A servo's body is open underneath once its motor and circuit board are in. It needs a cover that comes off for service. Datum: middle of the finished underside, z up, y toward the lead; mm.
- The body's rim is at z 3: 20 x 40 outside, 17.6 x 37.6 inside, with screw posts of radius 2 in the corners.
- Four screws, 2 mm with heads Ø3 x 1, enter from below at x ±7.5, y ±17.5. Heads must not stand out.
- The motor's tail comes down to z 2.2 and its tags to z 1.9, at y -10.2.
- A self-adhesive insulating film, 14 x 28 and 0.25 thick, goes on the middle of the cover's floor, its length along y.
- The board's underside is at z 7.7. Ledges hold it from above near both long edges, at y 1.2 and 13.6; nothing yet holds it from below.
- A soft lead grommet, neck 6 x 3, crosses the joint at y 20, z 3.8, and has to be squeezed to 2.6 high.
- Dropped from 750 mm with the servo; 30,000 a year.

I make a shallow tray in glass-filled nylon, moulded to suit 30,000 a year. Its floor is 1.2 mm thick, which leaves 0.7 mm under the motor's tags, and 0.45 mm once the insulating film is on. The outer walls lean in by 6 degrees toward the base, and the bottom edge is rounded.

Lips rise 0.9 mm into the body with 0.05 mm of play and stop short of its screw posts. At the lead end only two short lips remain, leaving the middle free for the grommet. Four slim posts reach z 7.5 opposite the board's ledges, so the board can move only 0.2 mm.

The screw heads sit in 3.3 mm pockets, 1.2 mm deep, with 1.8 mm of plastic above them to clamp. The end wall has the lower 0.5 mm of the grommet's notch.

The model, in CadQuery:

```python
"""Bottom cover."""

import math
import cadquery as cq

CASE_W = 20
CASE_L = 40
CORNER_R = 1.0
DRAFT = 0.5
WALL, INSIDE_R = 1.2, 0.4
COVER_H = 3  # lower seam
LIP_T, LIP_H, LIP_PLAY, LIP_LEAD = 0.9, 0.9, 0.05, 0.3
COVER_DRAFT, COVER_EDGE_R = 6, 0.6
SCREW_X, SCREW_Y = 7.5, 17.5
SCREW_HOLE_D = 2.2
SCREW_SEAT_D, SCREW_SEAT_Z = 3.3, 1.2
POST_R = 2.0
COVER_POST_R = 2.5
SCREWS = [(sx * SCREW_X, sy * SCREW_Y) for sy in (-1, 1) for sx in (-1, 1)]
BOARD_Z = 7.7
BOARD_PLAY = 0.2
LEDGE_YS = (1.2, 13.6)
BOARD_POST_L = 1.6
LEAD_Z = 3.8
RELIEF_NECK_W = 6
NOTCH_H = 2.6
NOTCH_R = 0.5

# The shell is drawn at the seam and extruded down
seam = cq.Plane(origin=(0, 0, COVER_H), xDir=(1, 0, 0), normal=(0, 0, -1))
outline = cq.Sketch().rect(CASE_W, CASE_L).vertices().fillet(CORNER_R)

# Room that the four screw posts leave; its walls have their nominal place at z = 0
spread = COVER_H * math.tan(math.radians(2 * DRAFT))
seam_wall = WALL - spread
seam_post_r = COVER_POST_R - spread
post_corners = [
    (x + math.copysign(seam_post_r, x), y + math.copysign(seam_post_r, y)) for x, y in SCREWS
]
room = (
    cq.Sketch()
    .rect(CASE_W - 2 * seam_wall, CASE_L - 2 * seam_wall)
    .push(post_corners)
    .rect(4 * seam_post_r, 4 * seam_post_r, mode="s")
    .reset()
    .vertices("not(<X or >X or <Y or >Y)")
    .fillet(seam_post_r)
    .reset()
    .vertices("<X or >X or <Y or >Y")
    .fillet(INSIDE_R + spread)
    .reset()
)
pocket = (
    cq.Workplane(seam)
    .placeSketch(room)
    .extrude(COVER_H - WALL, taper=2 * DRAFT)
    .faces("<Z")
    .edges()
    .fillet(INSIDE_R / 2)
)
cover = (
    cq.Workplane(seam)
    .placeSketch(outline)
    .extrude(COVER_H, taper=COVER_DRAFT)
    .faces("<Z")
    .edges()
    .fillet(COVER_EDGE_R)
    .cut(pocket)
)

# Lips that locate it, and four posts under the board
lip_x, lip_y = (size / 2 - WALL - LIP_PLAY for size in (CASE_W, CASE_L))
lip_w = 2 * (SCREW_X - POST_R - LIP_LEAD)
lip_l = 2 * (SCREW_Y - POST_R - LIP_LEAD)
lips = (
    cq.Workplane("XY", origin=(0, 0, WALL))
    .pushPoints([(side * (lip_x - LIP_T / 2), 0) for side in (-1, 1)])
    .rect(LIP_T, lip_l)
    .pushPoints([(0, LIP_T / 2 - lip_y)])
    .rect(lip_w, LIP_T)
    .pushPoints([(side * (lip_w - LIP_T) / 2, lip_y - LIP_T / 2) for side in (-1, 1)])
    .rect(LIP_T, LIP_T)
    .extrude(COVER_H + LIP_H - WALL)
    .faces(">Z")
    .edges("<X or >X or <Y or >Y")
    .chamfer(LIP_LEAD)
)
lip_roots = (
    cq.Workplane("XY", origin=(0, 0, WALL))
    .pushPoints([(side * lip_x, 0) for side in (-1, 1)])
    .rect(LIP_T, lip_l)
    .pushPoints([(0, -lip_y)])
    .rect(lip_w, LIP_T)
    .pushPoints([(side * (lip_w - LIP_T) / 2, lip_y) for side in (-1, 1)])
    .rect(LIP_T, LIP_T)
    .extrude(COVER_H - WALL)
)
board_posts = (
    cq.Workplane("XY", origin=(0, 0, WALL))
    .pushPoints([(side * (lip_x - LIP_LEAD - WALL / 2), y) for side in (-1, 1) for y in LEDGE_YS])
    .rect(WALL, BOARD_POST_L)
    .extrude(BOARD_Z - BOARD_PLAY - WALL, taper=2 * DRAFT)
)
cover = cover.union(lips).union(lip_roots).union(board_posts)

# Screw seats and the lower part of the lead's notch
lead_notch = (
    cq.Workplane("XY")
    .box(RELIEF_NECK_W, 2 * WALL, NOTCH_H)
    .edges("|Y")
    .fillet(NOTCH_R)
    .translate((0, CASE_L / 2 - WALL / 2, LEAD_Z))
)
cover = (
    cover.faces("<Z")
    .workplane(origin=(0, 0, 0))
    .pushPoints(SCREWS)
    .cboreHole(SCREW_HOLE_D, SCREW_SEAT_D, SCREW_SEAT_Z)
    .cut(lead_notch)
)

result = cover
```
